- Needed: the inner half of a toy puppy's right front paw, round a wheel that runs free.
- Origin at the wheel's centre, x forward, y up, z toward the other leg; mm.
- Wheel: Ø40 x 16, on a Ø2.5 axle that ends at z = 20. The floor is at y = -20.
- Outer half: meets this one at z = 0, where its lip, 0.92 thick and 1.2 high, enters this wall; no screw heads may show on it. It takes 2.3 x 8 thread-forming screws in a boss at (24, 7.3) that ends at z = 0, and in a Ø4.8 post that runs through the leg's hole to z = 7.
- Leg: a bar 20 wide and 14 thick, centred on z = 0. It leans back by 12° as it rises, has a Ø5.15 hole at (-0.3, 26.5), and ends 4.7 below that hole.
- Claws: a block 23 wide and 10.4 high at (29.7, -2.4), pointing 34° down.
- Hub cap: recess Ø24.1 x 1.3, seated at z = 24.
- A child forcing the leg puts about 4.5 N on the wheel; falls are worse.
- 100,000 a year, for indoor use.

The wheel nearly fills this paw, so the shell is built round it. An opening of 41.8 mm, 8.8 mm deep from the joint, leaves the tyre 0.9 mm all round and 0.8 mm at its side. Below, the shell's radius is only 18.8 mm, and the tyre stands out to reach the floor.

I mould it in ABS with 2 mm walls, drawn along z. The axle's end runs in a 2.7 mm bore in a short boss, which is enough for a free wheel at 4.5 N.

Two screws close the paw, both from this hidden side. One sits behind the claws at (24, 7.3). The other goes through the leg's hole, and its well ends at z = 7 on the leg's face, so the same screw clamps the leg. The slot follows the leg with 0.15 mm of play and keeps it from turning. A groove behind the front wall traps the claws, and a rib backs them.

CAD program (CadQuery, mm):

```python
"""Front paw inner right. It is drawn with z toward the other leg and mirrored at the end: in the result z points away from that leg, and the shell lies at negative z."""

import math
import cadquery as cq

SHOULDER = (34.5, 86)
FRONT_HUB = (43, 20)
WALL, DRAFT, RIB_DRAFT, PLAY = 2, 1.5, 0.6, 0.15
LIP_W, LIP_H = 0.92, 1.2  # lapped seams
CLEAR_D, WELL_D, WELL_WALL, WELL_FLOOR = 2.5, 5, 1.2, 1.6  # for 2.3 mm thread-forming screws
DRUM_LINK = (0, -13)
PAW_HALF, PAW_EDGE = 15.5, 3.5
BARREL_R = 18.8
CONE_R = 15.8
CONE_END = 24
HUB_SPIGOT_D = 24
FRONT_PAW = [(21, -4.5, 6), (28.5, 6.5, 6), (0, 25, 11), (-13.5, 15, 5), (-4, 0, 8)]
FRONT_CLAWS = (29.7, -2.4, -34.3)  # where they leave the toe, and their slant
CLAW_W = 23
CLAW_H = 10.4
FRONT_PAW_SCREW = (24, 7.3)
LINK_HALF, FORELEG_W, WRIST = 7, 20, (-0.3, 26.5)
FRONT_WHEEL = (20, 16)
AXLE_D = 2.5
AXLE_L = 40


def polar(r, angle, about=(0, 0)):
    return (about[0] + r * math.cos(math.radians(angle)), about[1] + r * math.sin(math.radians(angle)))


def heading(a, b):
    return math.degrees(math.atan2(b[1] - a[1], b[0] - a[0]))


def slope(angle):
    return math.tan(math.radians(angle))


def outline(circles, inset=0, z=0):
    """The band that is laid anticlockwise round the circles."""
    pairs = list(zip(circles, [*circles[1:], circles[0]]))
    normals = [heading(a, b) - math.degrees(math.acos((a[2] - b[2]) / math.dist(a[:2], b[:2]))) for a, b in pairs]
    band = cq.Workplane("XY", origin=(0, 0, z)).moveTo(*polar(circles[0][2] - inset, normals[-1], circles[0]))
    for (a, b), before, after in zip(pairs, [normals[-1], *normals], normals):
        sweep = (after - before) % 360
        band = band.threePointArc(polar(a[2] - inset, before + sweep / 2, a), polar(a[2] - inset, after, a))
        band = band.lineTo(*polar(b[2] - inset, after, b))
    return band.close()


def oblong(length, width, r, at=(0, 0)):
    return [(at[0] + i * (length / 2 - r), at[1] + j * (width / 2 - r), r) for i, j in ((1, -1), (1, 1), (-1, 1), (-1, -1))]


def slab(circles, top, edge=0, inset=0, bottom=0, draft=DRAFT):
    """A drafted body on an outline, its top edge rounded; with inset, the same body so far under its skin."""
    body = outline(circles, inset, bottom).extrude(top - inset - bottom, taper=draft)
    if edge - inset > 0.2:
        body = body.faces(">Z").edges().fillet(edge - inset)
    return body


def rod(at, d, z0, z1, draft=0):
    """Round, of diameter d at z0; draft widens it toward z1."""
    length, foot, way = abs(z1 - z0), cq.Vector(at[0], at[1], z0), cq.Vector(0, 0, math.copysign(1, z1 - z0))
    if draft:
        return cq.Workplane(obj=cq.Solid.makeCone(d / 2, d / 2 + length * slope(draft), length, foot, way))
    return cq.Workplane(obj=cq.Solid.makeCylinder(d / 2, length, foot, way))


def rib(x0, x1, y0, y1, tip, root):
    """A block of the given size at its tip; the draft widens it toward the root."""
    length = abs(root - tip)
    grow = 2 * length * slope(RIB_DRAFT)
    plane = cq.Plane(((x0 + x1) / 2, (y0 + y1) / 2, root), (1, 0, 0), (0, 0, math.copysign(1, tip - root)))
    return cq.Workplane(plane).rect(x1 - x0 + grow, y1 - y0 + grow).extrude(length, taper=RIB_DRAFT)


def notch(x0, x1, y0, y1, depth):
    """An opening from the seam into a half shell."""
    return rib(x0, x1, y0, y1, depth, -2)


def well_wall(at, tip, root):
    return rod(at, WELL_D + 2 * WELL_WALL, tip, root, RIB_DRAFT)


def well(at, tip, root):
    """The counterbore and the hole that a screw goes in by."""
    return rod(at, WELL_D, tip + WELL_FLOOR, root, RIB_DRAFT).union(rod(at, CLEAR_D, tip - 0.01, tip + WELL_FLOOR + 0.1))


def placed(body, x, y, angle):
    return body.rotate((0, 0, 0), (0, 0, 1), angle).translate((x, y, 0))


WRIST_AT = (FRONT_HUB[0] + WRIST[0], FRONT_HUB[1] + WRIST[1])
FORELEG_SLANT = heading(SHOULDER, WRIST_AT) + 90
FORELEG_L = math.dist(SHOULDER, WRIST_AT)
FORELEG = oblong(FORELEG_W, FORELEG_L + DRUM_LINK[1] + 9.4, 2, (0, (DRUM_LINK[1] - FORELEG_L) / 2))  # hanging from the shoulder


def paw_skin(inset=0):
    """Half a paw, about the centre of its hub cap: the shoe and the barrel round the wheel."""
    barrel = (
        cq.Workplane("XZ")
        .polyline([
            (0, 0),
            (BARREL_R - inset, 0),
            (BARREL_R - 0.4 - inset, PAW_HALF - 1.8),
            (CONE_R - inset * 0.75, CONE_END - inset),
            (0, CONE_END - inset),
        ])
        .close()
        .revolve(360, (0, 0, 0), (0, 1, 0))
        .edges(cq.selectors.NearestToPointSelector((0, 0, PAW_HALF - 1.8)))
        .fillet(8)
    )
    if 1 - inset > 0.2:
        barrel = barrel.edges(cq.selectors.NearestToPointSelector((0, 0, CONE_END - inset))).fillet(1 - inset)
    return slab(FRONT_PAW, PAW_HALF, PAW_EDGE, inset).union(barrel)


# Bearing of the axle, walls of the screw wells, and the claws' backing
room = (
    paw_skin(WALL)
    .cut(rod((0, 0), 5.4, AXLE_L / 2 - 2.7, 25, RIB_DRAFT))
    .cut(well_wall(FRONT_PAW_SCREW, 0, 20))
    .cut(well_wall(WRIST, LINK_HALF, 20))
    .cut(placed(rib(-WALL - 5, -WALL - 1.5, -0.7, 0.7, CLAW_W / 2 - 1.3, 16), *FRONT_CLAWS))
)

# The raised details: a ridge and a strap
instep = (*FRONT_PAW[1][:2], -41.4)
ridge = placed(slab(oblong(23, 5, 1.8, (-11, 5.4)), 7.6, 1), *instep)
strap = placed(slab(oblong(8, 9.5, 1.8, (-14, 2.9)), PAW_HALF + 1.3, 1.3), *instep)
spigot = rod((0, 0), HUB_SPIGOT_D, CONE_END, CONE_END + 1.2).cut(rod((0, 0), HUB_SPIGOT_D - 2.4, CONE_END, CONE_END + 2))

rebate = (
    outline(FRONT_PAW, WALL - LIP_W - 0.1)
    .extrude(LIP_H + PLAY)
    .cut(outline(FRONT_PAW, WALL + 0.7).extrude(LIP_H + PLAY))
)

# Where the tyre, the claws and the link pass through the paw
tyre = rod((0, 0), 2 * FRONT_WHEEL[0] + 1.8, FRONT_WHEEL[1] / 2 + 0.8, -2, 1)
claws = placed(notch(-WALL - 1.45, 6, -CLAW_H / 2 - 0.1, CLAW_H / 2 + 0.1, CLAW_W / 2 + 0.1), *FRONT_CLAWS)
claw_ends = placed(notch(-WALL - 1.45, -WALL, -CLAW_H / 2 + 1, CLAW_H / 2 - 1, CLAW_W / 2 + 1.2), *FRONT_CLAWS)
link_slot = placed(
    slab([(x, y, r + PLAY) for x, y, r in FORELEG], LINK_HALF + PLAY, bottom=-2, draft=RIB_DRAFT),
    SHOULDER[0] - FRONT_HUB[0],
    SHOULDER[1] - FRONT_HUB[1],
    FORELEG_SLANT,
).cut(rod(WRIST, 8, LINK_HALF, 9))

paw = (
    paw_skin()
    .union(ridge)
    .union(strap)
    .union(spigot)
    .cut(room)
    .cut(rebate)
    .cut(tyre)
    .cut(claws)
    .cut(link_slot)
    .cut(claw_ends)
    .cut(rod((0, 0), AXLE_D + 0.2, 16, AXLE_L / 2 + 0.2))
    .cut(well(FRONT_PAW_SCREW, 0, 30))
    .cut(well(WRIST, LINK_HALF, 30))
)

result = paw.mirror("XY")
```
